Two leads from a small actuator end in one cable connector. Behind it, ten thin cores fan out from the jackets to their contacts and need a cover that also keeps the leads from kinking. Datum: the connector's shoulder, where the cover ends.

- Connector body: 22.6 x 18.6 mm with 2.3 mm corners, reaching 16 mm back from the shoulder.
- Leads: two, each 5 mm in diameter, touching side by side.
- The cover must stay on by itself, and come off by hand for repair.
- It lies loose beside the machine, in a dry hall, and is handled at installation.
- There is no limit on room behind the connector.
- 1,500 a year.

A soft sleeve that stretches over the connector needs no clip or screw. I mould it in TPE with a 1 mm wall over one long core and blow it off with air; the shape widens toward the mouth, which helps it leave the core.

The mouth is 22 x 18 mm inside, 0.6 mm smaller than the connector each way. That is a stretch of about 3%, enough to grip and easy to pull off. The wide part is 33 mm long, so 17 mm remain behind the connector's body.

From there it tapers over 27 mm, which gives the cores room to draw together. The neck is 10 x 5 mm inside at its end, which fits the pair of leads exactly. It supports them for the last 15 mm of the sleeve's 75.

The part in FreeCAD (millimetres):

```python
"""Connector boot."""

import FreeCAD as App
import Part
from FreeCAD import Vector

BOOT_ROWS = [(0, 12, 7, 3.4), (15, 12.5, 7.5, 3.4), (42, 24, 20, 3), (75, 24, 20, 3)]  # along, wide, high, corner
BOOT_WALL = 1
BOOT_BLEND = 5


def rounded_rectangle(z, wide, high, corner):
    """A rounded rectangle's wire, centred on the z axis at height z."""
    x, y = wide / 2 - corner, high / 2 - corner
    centres = [(x, y), (-x, y), (-x, -y), (x, -y)]
    arcs = [
        Part.makeCircle(corner, Vector(cx, cy, z), Vector(0, 0, 1), 90 * k, 90 * (k + 1))
        for k, (cx, cy) in enumerate(centres)
    ]
    edges = []
    for arc, following in zip(arcs, arcs[1:] + arcs[:1]):
        edges += [arc, Part.makeLine(arc.Vertexes[-1].Point, following.Vertexes[0].Point)]
    return Part.Wire(edges)


def boot_form(inset=0):
    """The boot's outside, or with inset its inside, along z from the neck to the mouth."""
    def between(a, b, t):
        ease = t * t * (3 - 2 * t)
        return (a[0] + (b[0] - a[0]) * t, *(u + (v - u) * (t + ease) / 2 for u, v in zip(a[1:], b[1:])))

    taper = [between(*BOOT_ROWS[1:3], k / BOOT_BLEND) for k in range(BOOT_BLEND + 1)]
    lofts = []
    for rows in (BOOT_ROWS[:2], taper, BOOT_ROWS[2:]):
        wires = [
            rounded_rectangle(z, wide - 2 * inset, high - 2 * inset, corner - inset)
            for z, wide, high, corner in rows
        ]
        lofts.append(Part.makeLoft(wires, True, False, False, 8))  # solid, smooth, open, degree up to 8
    return lofts[0].multiFuse(lofts[1:]).removeSplitter()


outside, inside = boot_form(), boot_form(BOOT_WALL)

result = outside.cut(inside)
Part.show(result)
```
